A drum turns between two cheeks of a litter box. This part closes the top of the right-hand cheek and doubles as a safety trip: anything drawn in beside the drum must lift it.

Datum: middle of the base, floor at z = 0, drum axis along x at z = 298.

- Cheek below: flat joint at z = 298, its rim ending at y = 188 and y = -211. Two holes 9.8 across, at (222, 170) and (212, -185). A sensor under the first must lose a 5 x 1 magnet, held near z = 291, once the cover has risen 5 mm.
- Drum: crowned, radius 248 in the middle; its flat end is at x = 206.
- Hub: radius 68, from the drum's end out to x = 295.5, with a hand knob inside it. Its flange, radius 105, reaches x = 208.5; a felt ring on the flange, radius 76, reaches x = 211.5.

The owner takes the cover off without tools to lift out the drum. It gets wiped with wet cloths. We need 30,000 a year.

If the cover must rise when something pushes it, it can't be screwed or snapped down. It only rests on the cheek, on two hollow pegs 9 mm across and 8 long. Each peg carries a magnet, for a sensor that trips when that peg has risen 5 mm and is still 3 mm deep in its hole. The base has one under the front peg, so a cover lifted level or at its front end stops the drum before it can slide away. With a second one under the rear peg, so does a cover lifted at its rear end.

A magnet in the front peg alone would miss a lift at the rear end. The cover then tips on its front edge, 18 mm from the front peg and 373 mm from the rear one, so the rear peg leaves its hole at 8 mm when the front magnet has risen only 0.4 mm. I therefore ask the base's designer for a second sensor, under the rear hole at (212, -185). It must lose its 5 x 1 magnet, also held near z = 291, at the same rise of 5 mm, and either sensor must stop the drum. Without that sensor, the drum keeps turning under a cover lifted at its rear end.

A magnet is staked into the end of each peg, behind a 0.6 mm lip. Both pegs have a 4.2 mm bore, since one of 5 mm would leave the magnet no shoulder to sit against. Nothing has to be glued.

I mould the cover in PP, with an outer wall of 3 mm that carries on the cheek's curve up to about z = 472. The inner wall is flat and stands at least 6 mm off the drum's end. It leans away from the drum toward its lower edge, which leaves 4.3 mm to the hub's flange and 1.5 mm to the felt ring. It has a notch of 69 mm radius for the hub, and the outer side opens to 73 mm. Everything hollow faces down, so a plain core forms the inside, and a thin rib ties each peg to the body. The parting line falls on the lower edge, where the joint hides it.

The part in build123d (millimetres):

```python
"""Knob side cover."""

import math
from functools import cache
from build123d import *

WALL, THIN = 3.0, 2.5  # the outer wall, and the pegs' ribs at their roots
DRAFT = 0.6  # degrees on hidden walls, ribs and bosses
SLOPE = math.tan(math.radians(DRAFT))
FAR = 400


def polar(radius, angle):
    return radius * math.cos(math.radians(angle)), radius * math.sin(math.radians(angle))


AXIS_Z = 298
SEAM_Z = 94
HALF_WIDTH, HALF_DEPTH, PLAN_POWER = 299.5, 266.5, 2.6
SKIN = [(SEAM_Z, HALF_WIDTH, HALF_DEPTH), (194, 294, 262), (294, 282, 256), (394, 262, 248), (494, 233, 238)]  # z, half width, half depth
HILL = [(290, 72), (266, 120), (243, 167), (221, 212), (204, 254), (188, 298), (173, 338), (158, 374), (138, 406), (108, 436), (68, 460), (2, 472),
        (-72, 455), (-108, 434), (-141, 404), (-172, 360), (-207, 304), (-228, 272), (-247, 247), (-290, 203)]  # the rim from the side: y, z
RIM_CHAMFER = 6
WELL_GAP, WELL_X = 4.5, 212
COVER_PEGS, COVER_PEG_D, COVER_PEG_Z = [(222, 170), (212, -185)], 9, 290
COVER_MAGNET, STAKE_LIP = (5, 1), 0.6  # one in each peg; its switch opens when that peg has risen 5, before it leaves its hole
KNOB_HOLE_R = 73
NOTCH_R = 69
POCKET_X = (214.2, 246.2)
CROWN = [(0, 248), (50, 246), (95, 239), (135, 227), (167, 210), (190, 189), (200, 167), (206, 138), (211, 104)]  # x, radius


def block(x0, x1, y0, y1, z0, z1):
    """A box between two corners."""
    return Solid.make_box(abs(x1 - x0), abs(y1 - y0), abs(z1 - z0), Plane((min(x0, x1), min(y0, y1), min(z0, z1))))


def prism(points, plane=Plane.YZ, start=-FAR, end=FAR):
    """A polygon on a plane, drawn out along its normal."""
    face = Face(Wire.make_polygon([plane.from_local_coords((u, v, start)) for u, v in points]))
    return Solid.extrude(face, plane.z_dir * (end - start))


def peg(d, z0, z1, at=(0, 0), draft=DRAFT):
    """A boss or a cored hole: d across at z0, narrowing toward z1."""
    plane, height = Plane((*at, z0), z_dir=(0, 0, z1 - z0)), abs(z1 - z0)
    if not draft:
        return Solid.make_cylinder(d / 2, height, plane)
    return Solid.make_cone(d / 2, d / 2 - height * math.tan(math.radians(draft)), height, plane)


def rod(d, x0, x1, at=(0, 0)):
    """A cylinder along x, through a point (y, z)."""
    return Solid.make_cylinder(d / 2, abs(x1 - x0), Plane((min(x0, x1), *at), x_dir=(0, 0.6, 0.8), z_dir=(1, 0, 0)))


def oblong(width, depth, radius, z=0.0, at=(0, 0)):
    """A rectangle with round corners, as a wire."""
    centres = [Vector(at[0] + sx * (width / 2 - radius), at[1] + sy * (depth / 2 - radius), z) for sx, sy in ((1, 1), (-1, 1), (-1, -1), (1, -1))]
    if radius <= 0:
        return Wire.make_polygon(centres)
    corners = [[centre + Vector(*polar(radius, 90 * k + turn)) for turn in (0, 45, 90)] for k, centre in enumerate(centres)]
    edges = []
    for corner, following in zip(corners, corners[1:] + corners[:1]):
        edges.append(Edge.make_three_point_arc(*corner))
        if (following[0] - corner[2]).length > 1e-6:
            edges.append(Edge.make_line(corner[2], following[0]))
    return Wire(edges)


def pad(width, depth, z0, z1, at=(0, 0), radius=0.0, draft=DRAFT):
    """A rib, pad or pocket: full size at z0, narrowing toward z1."""
    lean = abs(z1 - z0) * math.tan(math.radians(draft))
    return Solid.make_loft([oblong(width, depth, radius, z0, at), oblong(width - 2 * lean, depth - 2 * lean, radius and radius - lean, z1, at)], ruled=True)


def spline(points, **more):
    return Edge.make_spline([Vector(*p) for p in points], **more)


def beside(points, distance, closed=False):
    """The points of a curve, moved to its left."""
    curve = spline(points, periodic=closed)
    ways = [curve.tangent_at(Vector(*p)) for p in points]
    return [(u - way.Y * distance, v + way.X * distance) for (u, v), way in zip(points, ways)]


def whole(half):
    """A symmetric line from the half that ends on x = 0."""
    return half + [(-x, y) for x, y in half[-2::-1]]


def plan_point(a, b, angle):
    c, s = polar(1, angle)
    r = (abs(c) ** PLAN_POWER + abs(s) ** PLAN_POWER) ** (-1 / PLAN_POWER)
    return a * r * c, b * r * s


def plan(inset, z, a=HALF_WIDTH, b=HALF_DEPTH):
    """The base's rounded outline at one height."""
    points = [(*plan_point(a - inset, b - inset, angle + 45), z) for angle in range(0, 360, 15)]
    return Wire([spline(points, periodic=True, parameters=list(range(len(points) + 1)))])


def skin_point(angle, z):
    shares = [math.prod((z - other[0]) / (row[0] - other[0]) for other in SKIN if other is not row) for row in SKIN]
    a, b = (sum(share * row[k] for share, row in zip(shares, SKIN)) for k in (1, 2))
    return Vector(*plan_point(a, b, angle), z)


@cache
def rim_line():
    hill = spline(HILL)
    return [hill.position_at(k / 400) for k in range(401)]


@cache
def rim_edge():
    """Where skin and rim meet: points, each with the two faces' normals."""
    edge = []
    for angle in range(0, 360, 6):
        z = AXIS_Z
        for _ in range(10):
            y = skin_point(angle, z).Y
            p, q = next((p, q) for p, q in zip(rim_line(), rim_line()[1:]) if q.X <= y)
            z = p.Y + (q.Y - p.Y) * (y - p.X) / (q.X - p.X)
        point = skin_point(angle, z)
        out = (skin_point(angle + 0.1, z) - skin_point(angle - 0.1, z)).cross(skin_point(angle, z + 1) - point).normalized()
        edge.append((point, out, Vector(0, q.Y - p.Y, p.X - q.X).normalized()))
    return edge


def rim_bevel(inset):
    """The ring that cuts the chamfer between skin and rim, in six lengths."""
    sections, faces, span = [], [], 10
    for point, out, up in rim_edge():
        normal, across = (out + up).normalized(), (out - up).normalized()
        middle = point - normal * (RIM_CHAMFER * out.dot(across) + inset)
        sections.append((middle + across * 12, middle - across * 12, middle + normal * 12))
    count = len(sections)
    for k in range(0, count, span):
        rails = [Edge.make_spline([rail[i % count] for i in range(k, k + span + 1)], [(rail[(i + 1) % count] - rail[(i - 1) % count]) / 2 for i in (k, k + span)],
                                  parameters=list(range(span + 1)), scale=False) for rail in zip(*sections)]
        faces += [Face.make_surface_from_curves(rails[i - 1], rails[i]) for i in range(3)]
    return Solid(Shell(faces)).fix()


@cache
def skin(inset=0.0):
    return Solid.make_loft([plan(inset, z - inset / 3, a, b) for z, a, b in SKIN])


@cache
def hump(inset=0.0):
    """Both cheeks and their covers as one solid, before the drum's room is cut."""
    rim = beside(HILL, inset)
    with BuildPart() as body:
        with BuildSketch(Plane.YZ):
            with BuildLine():
                Spline(rim)
                Polyline(rim[-1], (rim[-1][0], 0), (rim[0][0], 0), rim[0])
            make_face()
        extrude(amount=FAR, both=True)
        add(skin(inset), mode=Mode.INTERSECT)
        add(rim_bevel(inset), mode=Mode.SUBTRACT)
    return body.solid()


@cache
def barrel(grow=0.0):
    """The drum's crowned body about x, with its ends left long."""
    line = beside([(-x, r) for x, r in whole(CROWN[::-1])], grow)
    with BuildPart() as body:
        with BuildSketch(Plane.XY.rotated((105, 0, 0))):
            with BuildLine():
                Spline(line)
                Polyline(line[-1], (line[-1][0], 0), (line[0][0], 0), line[0])
            make_face()
        revolve(axis=Axis.X)
    return body.solid()


@cache
def well(grow=0.0):
    """The room in which the drum turns; its end walls lean by the draft."""
    x, lean = WELL_X + grow, SLOPE * 300
    ends = prism([(lean - x, -298), (x - lean, -298), (x, 2), (x - lean, 302), (lean - x, 302), (-x, 2)], Plane.XZ)
    return (HOME * (barrel(WELL_GAP + grow) & ends)).solid()


HOME = Pos(0, 0, AXIS_Z)
side = 1
staked = True

pegs = [(side * x, y) for x, y in COVER_PEGS]
seat_d, seat_z = COVER_MAGNET[0] + 0.1, COVER_PEG_Z + STAKE_LIP
half = block(0, side * FAR, -FAR, FAR, AXIS_Z, 2 * FAR)
with BuildPart() as room:
    add(hump(WALL))
    add(pad(4.5, 2 * 165, 476, AXIS_Z - 1, (side * (WELL_X + 2.4), 0), draft=0.5), mode=Mode.SUBTRACT)
    add([peg(COVER_PEG_D, COVER_PEG_Z, 360, at, -DRAFT) for at in pegs] + [pad(14, THIN, 360, AXIS_Z - 1, (x + side * 10, y)) for x, y in pegs], mode=Mode.SUBTRACT)
with BuildPart() as cover:
    add(hump() & half)
    add(room.part, mode=Mode.SUBTRACT)
    add(well(), mode=Mode.SUBTRACT)
    add(rod(2 * NOTCH_R, 0, side * (WELL_X + 8), (0, AXIS_Z)), mode=Mode.SUBTRACT)
    if side > 0:
        add(rod(2 * KNOB_HOLE_R, POCKET_X[1], FAR, (0, AXIS_Z)), mode=Mode.SUBTRACT)
    add([peg(COVER_PEG_D, AXIS_Z, COVER_PEG_Z, at) for at in pegs])
    add([peg(4.2, COVER_PEG_Z, 360, at) & hump(WALL) for at in pegs], mode=Mode.SUBTRACT)  # it leaves the magnets a shoulder
    if not staked:
        add([peg(seat_d + 1.2, COVER_PEG_Z, COVER_PEG_Z - STAKE_LIP, at, 0) for at in pegs])  # the collars that become the lips
    add([peg(seat_d, seat_z if staked else COVER_PEG_Z - 1, seat_z + COVER_MAGNET[1], at, 0) for at in pegs], mode=Mode.SUBTRACT)

result = cover.part
```
